Bundles of tubes and cables in a wafer pod opener lie in open slots and must be kept there by a lid. One design is to serve all the slots.

- Slots: 12, 10 and 9.5 mm wide, each as deep as its bundle is thick. The surface beside them is flat aluminium, 28 mm across and 16 mm along the bundle at the smallest seat.
- The tightest place is on the moving lift, which travels 375 mm under a fixed sheet cover. From the seat's surface to that cover there are 6 mm.
- The lid must come off for a change of tubes, from the open side.
- Load: only the push of a bundle that bends beyond the slot.
- Clean air, 5 to 30 °C; nothing may shed particles.
- Four for each port and eight for each twin opener: 1,200 a year.

Since each slot is as deep as its bundle, a flat plate can close all three widths. The cap is 30 × 16 mm and 3 mm thick, with corners of 2 mm radius.

Two M3 screws hold it, 19 mm apart. Between their 3.4 mm holes lie 15.6 mm, so they clear the widest slot by 1.8 mm on each side.

The heads are countersunk. The cap then fills 3 of the 6 mm under the sheet cover and leaves 3 mm for the lift to pass. Cap heads are 3 mm high and would use up the rest. The countersink is 1.7 mm deep, which leaves 1.3 mm of straight hole below it.

It is milled from 6061-T6: outline and countersinks from one side, then faced to thickness from the other. At 1,200 a year in one plain shape it needs no tool of its own. Anodising gives it a hard surface that does not shed.

CAD program (CadQuery, mm):

```python
"""Hose cap."""

import cadquery as cq

SIDES = (-1, 1)
COMB_W = 28
COMB_H = 16
CLEARANCE = {2: 2.4, 3: 3.4, 4: 4.5, 5: 5.5, 6: 6.6, 8: 9}
COUNTERSINK = 2.24  # ISO 10642: the head across, in diameters

SCREW_D = 3
GRIP = 3
CAP_SCREWS = [(0, s * 9.5) for s in SIDES]  # (z, x)

result = (
    cq.Workplane("ZX")
    .rect(COMB_H, COMB_W + 2)
    .extrude(GRIP)
    .edges("|Y")
    .fillet(2)
    .copyWorkplane(cq.Workplane("ZX", origin=(0, GRIP, 0)))
    .pushPoints(CAP_SCREWS)
    .cskHole(CLEARANCE[SCREW_D], COUNTERSINK * SCREW_D, 90)
)
```
